Holds a suction fan in a wall-climbing toy and carries a circuit board. Datum: the fan's axis on the floor plate; y ahead, mm.

- Motor: 8.5 × 20 can, 1 mm shaft, upright, shaft down.
- Impeller: 28 across, the top of its disc at 5.1; the rim lifts up to 0.5 at 32,000 rpm. It draws through a 15 mm hole in the floor.
- All the fan's air, only 0.2 L/s, must cool the can.
- Two screw bosses, 3.8 across, at x ±19.3, tops at 10.
- Board: underside at 11.2, with a 14.8 hole round the axis. Plugs are pushed onto it near (±3.8, 13.8) and (−2, −14).
- Two sliding bars, tops at 5.9, pass at x ±24.6, y 16, and must not lift.
- One a toy, 100,000 a year. Falls of 2 m.

With so little air, none may miss the motor. The frame is therefore a closed hood over the impeller, with a chimney round the can as the only way out. The chimney's 6 mm radius leaves a 1.75 mm ring of air and fits inside the board's hole.

Six vanes under the roof turn the swirling air inward. They end 1 mm above the disc, clear of its lifting rim. Three of them continue as fins that pinch the can by 0.1 mm each; their toes carry its face near the hub, where the disc hardly lifts.

Two hollow ears slip over the bosses. Each has a 1.2 mm roof that the board rests on, so the same two screws hold frame and board. Three 1.6 mm props on the hood take the push of the plugs. Two arms end 0.15 mm above the sliding bars.

It is moulded in ABS with walls near 0.95 mm, and the hood's and chimney's inside corners are R0.5.

The model, in CadQuery:

```python
"""Fan frame. A hood over the impeller, whose vanes lead the air inward and up a chimney round the motor.

The fan's axis is at x = y = 0, but the floor plate is at z = FLOOR: heights here are 2.4 more than in the brief.
FAN_Y, GUIDE_Y and BOARD_PROPS are counted from the toy's own origin, 45 mm ahead of the axis.
"""

import math
import cadquery as cq

DRAFT = 1  # degrees, on moulded walls
PIN_DRAFT = 0.6
CRUSH = 0.1  # how far a rib stands into the motor can that it grips
CLEAR = 2.0
BOSS = 3.8
LEAD_IN = 0.3
WALL = 0.95  # of the toy's inner mouldings
CORNER_R = 0.5
FLOOR = 2.4
FAN_Y = -45
LINK_X = 24.6
LINK_BAR_TOP = 8.3
GUIDE_Y = -29
FAN_MOTOR = (8.5, 20, 1.0, 5, 3.0)  # coreless motor 8.5 x 20
DISC = (6.5, 7.5)
HOUSING_R, VANES, FIN_FOOT, FAN_FACE_Z, ROOF = 16, 6, 8, 9, (10.2, 11.1)  # all of the fan's air turns in under the roof
VANE_FOOT = DISC[1] + 1  # clear of the disc's rim, which the blades cone upward at speed
CHIMNEY_R, CHIMNEY_TOP, EAR_X, EAR_SEAT = 6, 22, 19.3, 12.4  # and leaves along the motor's can
BOARD_Z = 13.6
BOARD_PROPS = [(-3.8, -31.2), (3.8, -31.2), (-2, -59)]  # on the fan's roof; they take the push on the plugs


def polar(r, degrees):
    return r * math.cos(math.radians(degrees)), r * math.sin(math.radians(degrees))


def block(x0, x1, y0, y1, z0, z1):
    return cq.Workplane("XY", origin=(x0, y0, z0)).box(x1 - x0, y1 - y0, z1 - z0, centered=False)


def peg(x, y, d, z0, z1, draft):
    """A round boss or pin from z0 to z1, d across at z1 and wider by its draft at z0."""
    high = z1 - z0
    return cq.Solid.makeCone(d / 2 + high * math.tan(math.radians(draft)), d / 2, high, cq.Vector(x, y, z0))


can, (under, top), half = FAN_MOTOR[0], ROOF, WALL / 2
grip_r, grip_top = can / 2 - CRUSH, CHIMNEY_TOP - 1
chimney_root, hood_corner = (CHIMNEY_R + WALL + 0.12, top), (HOUSING_R - 0.11, under)

profile = [
    (HOUSING_R, FLOOR),
    (HOUSING_R + WALL - 0.04, FLOOR),
    (HOUSING_R + WALL + 0.07, under),
    (HOUSING_R + WALL + 0.07, top),
    chimney_root,
    (CHIMNEY_R + WALL - 0.02, CHIMNEY_TOP),
    (CHIMNEY_R + 0.02, CHIMNEY_TOP),
    (CHIMNEY_R - 0.14, under),
    hood_corner,
]
section = (
    cq.Sketch()
    .polygon([*profile, profile[0]])
    .vertices(
        cq.selectors.NearestToPointSelector((*chimney_root, 0))
        + cq.selectors.NearestToPointSelector((*hood_corner, 0))
    )
    .fillet(CORNER_R)
)
frame = cq.Workplane("XZ").placeSketch(section).revolve(360, (0, 0, 0), (0, 1, 0))

vane = block(-half, half, CHIMNEY_R, HOUSING_R + half, VANE_FOOT, under)
taper = (
    cq.Workplane("XY", origin=(0, CHIMNEY_R, under))
    .rect(WALL + 0.26, 2 * CHIMNEY_R)
    .extrude(CHIMNEY_TOP - under, taper=PIN_DRAFT)
    .union(block(-half, half, 0, 2 * CHIMNEY_R, FIN_FOOT, under))
)
fin = (
    cq.Workplane("YZ")
    .polyline([
        (can / 2 - 1.2, FIN_FOOT),
        (CHIMNEY_R + half, FIN_FOOT),
        (CHIMNEY_R + half, CHIMNEY_TOP),
        (grip_r + 0.6, CHIMNEY_TOP),
        (grip_r, grip_top),
        (grip_r, FAN_FACE_Z),
        (can / 2 - 1.2, FAN_FACE_Z),
    ])
    .close()
    .extrude(1, both=True)
    .intersect(taper)
)
for k in range(VANES):
    angle = 360 * k / VANES
    frame = frame.union(vane.rotate((0, 0, 0), (0, 0, 1), angle))
    if k % 2 == 0:  # three fins grip the can, and their toes carry its face
        frame = frame.union(fin.rotate((0, 0, 0), (0, 0, 1), angle))

start, end = cq.Vector(*polar(HOUSING_R + half, 35)), cq.Vector(LINK_X + 0.3, GUIDE_Y - FAN_Y)
run = end - start
arm = (  # holds a sliding bar down
    cq.Workplane("XY", origin=((start.x + end.x) / 2, (start.y + end.y) / 2, LINK_BAR_TOP + 0.15))
    .slot2D(run.Length + 1.2, 1.2, math.degrees(math.atan2(run.y, run.x)))
    .extrude(top - LINK_BAR_TOP - 0.15)
)
frame = frame.union(arm).union(arm.mirror("YZ"))

for x in (-EAR_X, EAR_X):  # ears, which sit over the chassis' bosses and carry the board
    frame = frame.union(peg(x, 0, BOSS + 2 * WALL + 0.1, under, BOARD_Z, DRAFT))
for x, y in BOARD_PROPS:
    frame = frame.union(peg(x, y - FAN_Y, 1.6, top, BOARD_Z, DRAFT))
for x in (-EAR_X, EAR_X):
    seat = cq.Workplane("XY", origin=(x, 0, under))
    frame = (
        frame.cut(seat.circle(BOSS / 2 + 0.1).extrude(EAR_SEAT - under))
        .cut(peg(x, 0, BOSS + 0.2, under, under + LEAD_IN, 40))
        .cut(seat.circle(CLEAR / 2).extrude(BOARD_Z - under))
    )

result = frame
```
